A drone's cover has six sloping walls; this is the front right one. Datum: the aircraft's centre on the ground, x right seen from ahead, nose toward −y, z up.

- Outer plane: through (0, −1123) and (802, −321) at z 683.5, and (0, −854) and (554, −300) at z 1000.
- The roof, rising inward at 25°, lies on the top edge, except 130 mm at the nose. The front left wall covers the front edge. The side wall brings its own lap.
- Frame, top at z 682: an M6 bolt from below at (474, −625), for a rivet nut set in this wall (9 mm hole); an 8 mm pin at (495.2, −603.8). Between frame and wall, a 1.5 mm aluminium shoe, glued to the wall, fits the pin with an 8.4 mm hole.
- Air pod, with a measured toward the nose from the 45° line through the centre: 280 × 100 mm opening at a 60, z 800; 3.2 mm rivets at (283, 768), (221, 911), (−74, 911) and (−192, 745).
- Antennas work inside. Sun, wind; 40 a year, no moulds.

Without moulds, the wall has to start as flat sheet. ASA stands sunlight, lets radio through and bends hot over a simple form. At 1.5 mm this wall weighs about 0.6 kg.

One blank carries the face and three flaps, which also stiffen its edges. An 18 mm lap folds in under the roof and stops 144 mm short of the nose, clear of the part that the roof leaves open. Another 18 mm lap goes behind the front left wall for bonding. The rear edge stays plain, since the side wall brings the lap there.

The foot turns inward by 32 mm, enough to surround the rivet nut 17 mm in from the outer face. The pin's hole is 9 mm, so this soft sheet doesn't do the locating. The air opening has 30 mm corner radii against cracking. Holes and outline are laser-cut before bending, and the bonded laps stay unpainted.

The part in CadQuery (millimetres):

```python
"""Right wall."""

import math
import cadquery as cq

BEAM_OFFSET = 625
BEAM_H = 80
LOWER_Z = 557
CROSS_T = 5
UPPER_Z = LOWER_Z + BEAM_H + CROSS_T
UPPER_TOP = UPPER_Z + BEAM_H / 2
SHOE_T = 1.5
ROOF_T = 2
WALL_T = 1.5
ROOF, SHOULDER, SKIRT = (1100, 554, 354), (1000, 854, 554), (UPPER_TOP + SHOE_T, 1123, 802)
NOTCH_HALF = 92
LAP, SKIRT_FLANGE, SHELL_BOLT_X = 18, 32, 474
PIN_D = 8
PIN_REACH = 30
PIN_OFFSET = round(PIN_REACH * math.cos(math.radians(45)), 1)
POD_DEPTH, POD_TOP, POD_BOTTOM = 105, 921, 692
POD_OUTLINE = [(-141, POD_BOTTOM), (165, POD_BOTTOM), (364, 885), (332, POD_TOP), (-165, POD_TOP), (-218, 820)]  # toward the nose, height
POD_MOUTH, POD_MOUTH_AT = (280, 100), (60, 800)  # air way through the wall
RELIEF = 0.6  # at each end of a bend
RIVET_HOLE = 3.3


def panel_plane(points):
    """Origin in the middle of the first edge, x along it, z out of the outer face."""
    a, b, c = points[:3]
    return cq.Plane(origin=(a + b) / 2, xDir=b - a, normal=(b - a).cross(c - b))


def offset(plane, distance):
    return cq.Plane(origin=plane.origin + plane.zDir * distance, xDir=plane.xDir, normal=plane.zDir)


def flat(plane, point):
    p = plane.toLocalCoords(point)
    return cq.Vector(p.x, p.y)


def inward(a, b, p):
    """How far p lies left of the line from a to b."""
    return (b - a).normalized().cross(p - a).z


def edges_of(points):
    return list(zip(points, points[1:] + points[:1]))


def clipped(points, a, b, margin):
    kept = []
    for p, q in edges_of(points):
        u, v = inward(a, b, p) - margin, inward(a, b, q) - margin
        if u >= -1e-6:
            kept.append(p)
        if min(u, v) < -1e-6 and max(u, v) > 1e-6:
            kept.append(p + (q - p) * (u / (u - v)))
    return kept


def layout(panels, t):
    """Each panel's plane, its outline less bends, and its fold (angle, setback, start, end). The inner radius is t."""
    planes = [panel_plane(points) for points in panels]
    outlines = [[flat(plane, p) for p in points] for plane, points in zip(planes, panels)]
    turns = {}
    for k in range(1, len(panels)):
        angle = planes[k].zDir.getAngle(planes[0].zDir)
        setback = 2 * t * math.tan(angle / 2)
        turns[k] = math.degrees(angle), setback
        a, b = panels[k][:2]
        outlines[k] = clipped(outlines[k], flat(planes[k], a), flat(planes[k], b), setback)
        outlines[0] = clipped(outlines[0], flat(planes[0], b), flat(planes[0], a), setback)
    folds = [None]
    for k, (angle, setback) in turns.items():
        b, a = (flat(planes[0], p) for p in panels[k][:2])
        theirs = [planes[k].toLocalCoords(planes[0].toWorldCoords(p)).x for p in outlines[0] if abs(inward(a, b, p) - setback) < 1e-3]
        own = [p for p in outlines[k] if abs(p.y - setback) < 1e-3]
        start = max(min(theirs), min(p.x for p in own)) + RELIEF
        end = min(max(theirs), max(p.x for p in own)) - RELIEF
        folds.append((angle, setback, start, end))
        # each flap narrows to its bend
        n = outlines[k].index(min(own, key=lambda p: p.x))
        a, b, *rest = outlines[k][n:] + outlines[k][:n]
        outlines[k] = [
            cq.Vector(start, setback),
            cq.Vector(end, setback),
            b + (rest[0] - b).normalized() * 3,
            *rest,
            a + (rest[-1] - a).normalized() * 3,
        ]
    return planes, outlines, folds


def flange(a, b, way, width, ends=(0, 0), mitre=0):
    """A flap on the wall's edge from a to b that runs along way."""
    along = (b - a).normalized()
    out = (way - along * way.dot(along)).normalized() * width
    a, b = a + along * ends[0], b - along * ends[1]
    return [b, a, a + out + along * mitre, b + out - along * mitre]


def hexagon(z, tip, side):
    return [cq.Vector(x, y, z) for x, y in ((0, -tip), (side, side - tip), (side, tip - side), (0, tip), (-side, tip - side), (-side, side - tip))]


def facets(low, high):
    """Six planes, anticlockwise from the nose."""
    return [panel_plane([a, b, c]) for (a, b), (_, c) in zip(edges_of(hexagon(*low)), edges_of(hexagon(*high)))]


def meet(*planes):
    """The point that three planes share."""
    a, b, c = (p.zDir for p in planes)
    u, v, w = (p.zDir.dot(p.origin) for p in planes)
    return (b.cross(c) * u + c.cross(a) * v + a.cross(b) * w) / a.dot(b.cross(c))


def height(z):
    return cq.Plane.XY(origin=(0, 0, z))


WALLS, SLOPES = facets(SKIRT, SHOULDER), facets(SHOULDER, ROOF)
NOSEWARD = cq.Vector(-1, -1, 0).normalized()  # along the front right wall


def on_plane(plane, along, z):
    return meet(plane, cq.Plane(origin=NOSEWARD * along, normal=NOSEWARD), height(z))


def pod_rivets():
    """The front right pod's rivets on the wall."""
    wall, face = WALLS[0], offset(WALLS[0], POD_DEPTH)
    outer = [on_plane(face, *p) for p in POD_OUTLINE]
    rims = [cq.Plane(origin=a, normal=(b - a).cross(face.zDir)) for a, b in edges_of(outer)]
    rims[0], rims[3] = height(POD_BOTTOM), height(POD_TOP)
    inner = [meet(rims[k - 1], rims[k], wall) for k in range(6)]
    rivets = []
    for k, shares in ((1, [0.5]), (3, [0.15, 0.85]), (5, [0.35])):
        a, b = edges_of(inner)[k]
        rivets += [a + (b - a) * share + (b - a).cross(wall.zDir).normalized() * (LAP - 6) for share in shares]
    return rivets


def wall_panels():
    """The front right wall, its lap for the roof, its foot, and its lap behind the next wall."""
    wall, floor = WALLS[0], height(SKIRT[0])
    before, after = offset(WALLS[-1], -WALL_T), WALLS[1]
    slope = offset(SLOPES[0], -ROOF_T)
    points = [meet(before, wall, floor), meet(after, wall, floor), meet(after, wall, slope), meet(before, wall, slope)]
    notch = NOTCH_HALF * math.sqrt(2) + 14
    return [
        points,
        flange(points[2], points[3], SLOPES[0].yDir, LAP, (6, notch), mitre=LAP * 0.6),
        flange(points[0], points[1], cq.Vector(-wall.zDir.x, -wall.zDir.y, 0), SKIRT_FLANGE, (24, 24), mitre=SKIRT_FLANGE),
        flange(points[3], points[0], WALLS[-1].xDir * -1, LAP, (45, 30), mitre=LAP / 2),
    ]


t = WALL_T
planes, outlines, folds = layout(wall_panels(), t)
wall, roof_lap, foot, side_lap = (
    cq.Workplane(plane).polyline(outline).close().extrude(-t) for plane, outline in zip(planes, outlines)
)

# pod seat
mouth = (
    cq.Workplane(cq.Plane(origin=on_plane(WALLS[0], *POD_MOUTH_AT), xDir=planes[0].xDir, normal=planes[0].zDir))
    .placeSketch(cq.Sketch().rect(*POD_MOUTH).vertices().fillet(30))
    .extrude(-t)
)
wall = (
    wall.pushPoints([flat(planes[0], p) for p in pod_rivets()])
    .circle(RIVET_HOLE / 2)
    .cutBlind(-t)
    .cut(mouth)
)

# shell bolt and pin
bolt_at = cq.Vector(SHELL_BOLT_X, -BEAM_OFFSET, SKIRT[0])
pin_at = bolt_at + cq.Vector(PIN_OFFSET, PIN_OFFSET, 0)
foot = (
    foot.pushPoints([flat(planes[2], bolt_at)])
    .circle(9 / 2)
    .pushPoints([flat(planes[2], pin_at)])
    .circle((PIN_D + 1) / 2)
    .cutBlind(-t)
)

result = wall
for flap, plane, (angle, setback, start, end) in zip((roof_lap, foot, side_lap), planes[1:], folds[1:]):
    middle = plane.toWorldCoords(((start + end) / 2, setback, -t / 2))
    bend = (
        cq.Workplane(cq.Plane(origin=middle, xDir=plane.xDir, normal=plane.yDir))
        .rect(end - start, t)
        .revolve(angle, (0, 1.5 * t, 0), (1, 1.5 * t, 0))
    )
    result = result.union(bend).union(flap)
```
